Inside each hull of a small survey boat, a water jet sits in a flooded tunnel of 3 mm ABS. Design the piece that ties the jet's front end to the tunnel's roof. The roof keeps water out of the hull, so nothing may pierce it.

Datum: the midpoint between the jet's two M3 screws, on the roof's underside. The screws come from below, 24 mm to each side, through arms 7 mm thick whose top faces lie 10.1 mm below the roof. The roof is flat to 30 mm each side; there an 8 mm radius leads into the walls. A cable opening ends 6.5 mm ahead of the screws and must stay clear.

The jet pushes 20 N fore or aft, on a line 44 mm below the roof, weighs under 10 N, and twists with 0.24 N m. The piece is always wet, in salt water too. The jet is removed for service. We need 80 a year.

The roof can't be drilled, so the piece has to be bonded and must bring its own threads. ABS can be solvent-welded to the ABS roof, and it doesn't corrode. A plain bar cut from 10 mm plate fills the 10.1 mm with a 0.1 mm bond line.

It is 60 mm long, the whole flat of the roof, and 12 mm wide, which stops 0.5 mm short of the cable opening. The 20 N acts 44 mm below the bond. Even if all of that bends it, 880 N mm over 60 x 12² / 6 = 1,440 mm³ is 0.61 MPa, little for a solvent weld.

Two 4 mm holes take M3 heat-set inserts, since threads cut in ABS would wear as the jet goes in and out. Each hole keeps 4 mm of plastic to the nearest edge. The holes run right through, and the roof closes them. The corners have a 2 mm radius.

CAD program (CadQuery, mm):

```python
"""Jet hanger. Welded under the tunnel's roof.

x runs aft and z up. z = 0 is the lower face, which the jet's arms meet; the brief's datum lies at (409, 0, 10.1).
"""

import cadquery as cq

HANGER_X = 409
HANGER_Y = 24
HANGER = (12, 60, 10)

INSERT = (4, 5)  # M3 heat-set insert
HANGER_BOLTS = [(HANGER_X, -HANGER_Y), (HANGER_X, HANGER_Y)]

hanger = (
    cq.Workplane("XY")
    .center(HANGER_X, 0)
    .rect(HANGER[0], HANGER[1])
    .extrude(HANGER[2])
    .edges("|Z")
    .fillet(2)
)
bolt_holes = cq.Workplane("XY").pushPoints(HANGER_BOLTS).circle(INSERT[0] / 2).extrude(HANGER[2])

result = hanger.cut(bolt_holes)
```
